Two parallel plates form the front and back of a small robot's torso. At the right of the waist both have the same slanted edge, and something must hold them apart there and stop the battery from sliding out.

- The plates' inner faces are 38 mm apart. The straight edge is about 20 mm long.
- Each plate has two 2.6 mm clearance holes, 3 and 11 mm along the edge from its lower end, and 6 mm in from it. M2 screws come from outside the torso, with no access for nuts.
- Two foam blocks, each 8 mm wide, are stuck to the inside, centred 5 mm either side of the middle, and bear on the end of an 88 g battery. In a fall, reckon with 50 g of deceleration.
- The part slides in between the plates after they are fixed, and is painted.
- Nothing may stand outside the slanted edge, where a leg swings past.
- 1,000 a year.

A plain channel does all of this: a web along the slanted edge and two walls against the plates. With no access for nuts, the walls themselves are tapped, so I take 2 mm aluminium 5052, where an M2 thread is one diameter deep. It is laser cut and bent. The 1.6 mm holes for the threads end only 6 − 0.8 − 4 = 1.2 mm from the bends, and bending would pull them oval, so they are drilled and tapped after it.

The channel is 37.6 mm over its walls. That leaves 0.2 mm on each side for paint and sliding in, and the screws close it. The walls are 9 mm high, which puts 3 mm of metal beyond the hole centres. A length of 14 mm gives the same 3 mm at both ends.

The battery pushes with 0.088 × 9.81 × 50 = 43 N in a fall, about 11 N for each of the four screws. The flat between the bends is 29.6 mm wide, and the two foam blocks need 18.

The part in FreeCAD (millimetres):

```python
"""Waist bracket. Spaces front and back plate at the right slant of the waist, and stops the battery; its outside lies on z = 0."""

import FreeCAD as App
import Part
from FreeCAD import Vector

FRAME_T = 2  # sheet of this part: its tapped holes are one diameter deep
FRAME_R = FRAME_T
FRAME_BEND = FRAME_R + FRAME_T
M2 = 2
FORK_PLAY = 0.2  # on each side of what slides between two bent walls, or with two bent walls between plates
OUT_FACE, IDLE_FACE = 18, -20
CASE_HALF = (OUT_FACE - IDLE_FACE) / 2
FORK_IN = CASE_HALF - FORK_PLAY
WAIST_L, WAIST_TAB, WAIST_HOLES = 14, 9, [(3, 6), (11, 6)]  # along the slanted edge, and in from it


def block(half, z, radius):
    """A block from y = -half to half that stands on z, with its two long bottom edges rounded."""
    box = Part.makeBox(WAIST_L, 2 * half, WAIST_TAB, Vector(0, -half, z))
    edges = [e for e in box.Edges
             if abs(e.CenterOfMass.z - z) < 0.01 and abs(e.CenterOfMass.x - WAIST_L / 2) < 0.01]
    return box.makeFillet(radius, edges)


bracket = block(FORK_IN, 0, FRAME_BEND).cut(block(FORK_IN - FRAME_T, FRAME_T, FRAME_R))

# round the upper corners of both walls
corners = [e for e in bracket.Edges
           if abs(e.CenterOfMass.z - WAIST_TAB) < 0.01 and abs(e.Length - FRAME_T) < 0.01]
bracket = bracket.makeFillet(1.5, corners)

# each hole goes through both walls
for x, z in WAIST_HOLES:
    bracket = bracket.cut(Part.makeCylinder(M2 / 2, 2 * CASE_HALF, Vector(x, -CASE_HALF, z), Vector(0, 1, 0)))

result = bracket.removeSplitter()
Part.show(result)
```
